The upper run of a rubber track would sag onto the frame, so a roller with two wheels holds it up in the middle. This is one of those wheels; 200 a year.

Datum: the shaft's axis and the track's middle plane. The rubber's inner face passes 59 mm above the axis, and the wheel should press 1 mm into it. That face is flat out to 80 mm from the middle plane. Guide horns take up the first 33 mm.

On the shaft the wheel stands against a 32 mm sleeve that ends 38 mm from the middle plane. Its seat is 25 mm in diameter and 22 long, followed by an M20 thread. A 37 mm washer and a nut at 100 N m clamp the wheel.

The roller's two wheels share half of some 15 kg of track; allow 400 N on this one with jolts. Grit and water are constant.

The load is small, but grit wears the tread and the nut squeezes the hub hard. Sand-cast iron gives wear depth and a stiff hub cheaply.

The diameter is 120 mm: 59 to the rubber plus 1 of pressing in. The tread is 32 wide, so it runs from 38 to 70 mm, 5 mm clear of the horns and still on the flat rubber. Its edges are chamfered 1.5 mm so they do not cut.

A 6 mm web and five ribs join the 7 mm rim to a 46 mm hub, broad enough for the washer. All pockets open to one side with draft, so the pattern draws cleanly.

The hub is 24 long on a 22 mm seat. The nut therefore clamps the wheel and not the shaft's shoulder. Tread, faces and the 25 mm bore are turned.

The model, in CadQuery:

```python
"""Carrier wheel. The shaft's axis is z; z = 0 is the face against the sleeve, 38 mm from the track's middle plane, and +z points away from that plane."""

from math import radians, tan
import cadquery as cq

CARRIER_D = 120
WHEEL_W, WHEEL_RIM, WHEEL_WEB, WHEEL_HUB_D, WHEEL_HUB_L, RIBS, RIB_T, RIB_H = 32, 7, 6, 46, 24, 5, 7, 20
DRAFT, CAST_R = 2, 3
BORE = 25
LEAD_IN = 1

d = CARRIER_D

inside, hub, lean = d / 2 - WHEEL_RIM, WHEEL_HUB_D / 2, tan(radians(DRAFT))

part = (
    cq.Workplane("XZ")
    .polyline([(0, 0), (d / 2, 0), (d / 2, WHEEL_W),
               (inside + (WHEEL_W - RIB_H) * lean, WHEEL_W), (inside, RIB_H), (hub, RIB_H),
               (hub - (WHEEL_HUB_L - RIB_H) * lean, WHEEL_HUB_L), (0, WHEEL_HUB_L)])
    .close()
    .revolve(360, (0, 0, 0), (0, 1, 0))
)

outline = (
    cq.Sketch()
    .circle(inside - 0.5)
    .circle(hub + 0.5, mode="s")
    .parray(d / 2, 0, 360, RIBS)
    .rect(d, RIB_T - 1, mode="s")
    .reset()
    .vertices()
    .fillet(CAST_R + 2)
)
pockets = (
    cq.Workplane("XY", origin=(0, 0, RIB_H))
    .placeSketch(outline)
    .extrude(WHEEL_WEB - RIB_H, taper=DRAFT)
    .faces("<Z")
    .edges()
    .fillet(CAST_R)
)

part = part.cut(pockets)
part = part.faces("<Z").workplane(origin=(0, 0, 0)).hole(BORE)
part = part.edges("%CIRCLE").edges(cq.selectors.RadiusNthSelector(-1)).chamfer(1.5)
part = part.faces("<Z").edges(cq.selectors.RadiusNthSelector(0)).chamfer(LEAD_IN)

result = part
```
